Each of a drone's six propellers is held on its motor from the outside by this piece, and at 20 aircraft a year that makes 120. The propeller's hub is 32 mm across and 7 mm thick, with a 10 mm bore and four 3.2 mm holes on a 20 mm circle; the motor's 10 mm boss fills the bore's first 3 mm from the other side, and its M3 threads are 6 mm deep. On the upper rotors about 31 N of thrust pulls the propeller off the motor, the drive gives up to 1.25 N m, and everything turns at up to 2,750 rpm in the open air.

The carbon hub shouldn't feel four small screw heads, so a disc spreads their grip. It is 29 mm across, which covers the heads on their 20 mm circle and stays inside the hub, and 2.5 mm thick. With M3 x 14 screws that leaves 14 - 2.5 - 7 = 4.5 mm in the motor's thread.

Thrust is under 8 N a screw. Drive torque would be 1.25 / 0.010 = 125 N at the screw circle, or 31 N each, even without friction.

A pilot of 9.96 mm enters the bore by 2 mm. It centres the disc, which matters for balance, and ends 2 mm short of the motor's boss, so the disc always seats on the hub. The piece is round, so I turn it from 6061 bar, face its back and drill the four holes in a jig.

The model, in build123d:

```python
"""Propeller clamp."""

import math
from build123d import *

SLIP = 0.04
SHAFT_D = 10
PROP_PCD = 20
CLAMP_D = 29
CLAMP_T = 2.5
CLAMP_PILOT = 2


def polar(radius, degrees, about=(0, 0)):
    return about[0] + radius * math.cos(math.radians(degrees)), about[1] + radius * math.sin(math.radians(degrees))


def turned(*profile):
    """A solid of revolution about Z from its (radius, z) corners."""
    with BuildPart() as piece:
        with BuildSketch(Plane.XZ):
            Polygon(*profile, align=None)
        revolve(axis=Axis.Z)
    return piece.part


PROP_SCREWS = [polar(PROP_PCD / 2, 45 + 90 * k) for k in range(4)]
CLAMP_SHAFT, PILOT_CHAMFER = SHAFT_D - SLIP, 0.3

pilot = CLAMP_SHAFT / 2
with BuildPart() as clamp:
    add(turned((0, -CLAMP_PILOT), (pilot - PILOT_CHAMFER, -CLAMP_PILOT), (pilot, PILOT_CHAMFER - CLAMP_PILOT), (pilot, 0), (CLAMP_D / 2, 0),
               (CLAMP_D / 2, CLAMP_T), (0, CLAMP_T)))
    with Locations(*PROP_SCREWS):
        Hole(1.6)

result = clamp.part
```
